When the bowl of a spin coater is lifted out, resist and solvent drip into a fixed tub beneath it. This order is for the tub's bottom. Positions are from the spindle's axis, x right, y rearward.

- Side wall: a 304 cylinder, 242 mm outside and 1 mm thick, to be joined tight to the bottom.
- Underneath: an aluminium motor plate with 5.5 mm holes at (61, ±92) and (-79, ±78). The tub is drawn down on it there, and so braces it against 35 N of unbalance at 133 Hz.
- Centre: a foam ring on the plate, 103 mm outside, closes the middle.
- Two 20 mm pipes of the bowl pass at (0, -87) and (-68, 0), each up to 2 mm off. The plate has 26 mm holes there, with sockets below.
- Drips may leave only at those two places.
- The bowl's underside is 4 mm above the plate.
- Quantity: 150 a year.

The bottom has to be tight, thin and stiff in its own plane. A flat ring of 304, laser-cut from 1 mm sheet, does this and welds to the 304 wall. It leaves 3 mm below the bowl.

The outside is 246 mm, so a land 2 mm wide stands out beyond the wall for the weld. The 103 mm eye fits round the foam ring, which closes it.

The pipe holes are 24 mm: a 20 mm pipe plus 2 mm each way. Their edges reach 1 mm inside the plate's 26 mm holes, so liquid drips off the steel toward the sockets.

Four 4 mm holes take M4 clinch studs that point down through the plate. Pressed in, they fill their holes, where loose screws would leave a path for solvent. They sit 9 to 10 mm inside the wall, so only a short strip of thin sheet can flex between wall and plate when the unbalance pulls sideways.

CAD program (build123d, mm):

```python
"""Well floor."""

from math import cos, radians, sin
from build123d import *

CUT = Mode.SUBTRACT
UP = (0, 0, 1)
DOWN = (0, 0, -1)


def polar(r, angle, z=0):
    return Vector(r * cos(radians(angle)), r * sin(radians(angle)), z)


def facing(at, way, x_dir=None):
    return Plane(at, x_dir=x_dir, z_dir=way).location


PLATE_AT = Vector(-9, 0)
WELL_D = 242
WELL_T = 1
WELL_LAND = 2
WELL_STUDS = [PLATE_AT + (x, side * y) for x, y in ((70, 92), (-70, 78)) for side in (-1, 1)]  # clamp its floor to the motor plate, which then sways above 200 Hz
NECK_FOOT_D = 103
PIPE_D = 20
DRAIN_AT = polar(87, 270)
EXHAUST_AT = polar(68, 180)
SPIGOT_FLOAT = 2  # each way: the deck alone locates the bowl, and a ring in each socket slides to suit


def annulus(d, bore, z=0):
    with BuildSketch(Plane.XY.offset(z)) as s:
        Circle(d / 2)
        Circle(bore / 2, mode=CUT)
    return s.sketch


def boss(places, d, length, way=UP, mode=Mode.ADD):
    with Locations(*[facing(p, way) for p in places]):
        Cylinder(d / 2, length, align=(Align.CENTER, Align.CENTER, Align.MIN), mode=mode)


def drill(places, d, depth, way=DOWN):
    boss(places, d, depth, way, CUT)


with BuildPart() as p:
    extrude(annulus(WELL_D + 2 * WELL_LAND, NECK_FOOT_D), WELL_T)
    drill([DRAIN_AT, EXHAUST_AT], PIPE_D + 2 * SPIGOT_FLOAT, WELL_T, UP)
    drill(WELL_STUDS, 4, WELL_T, UP)

result = p.part
```
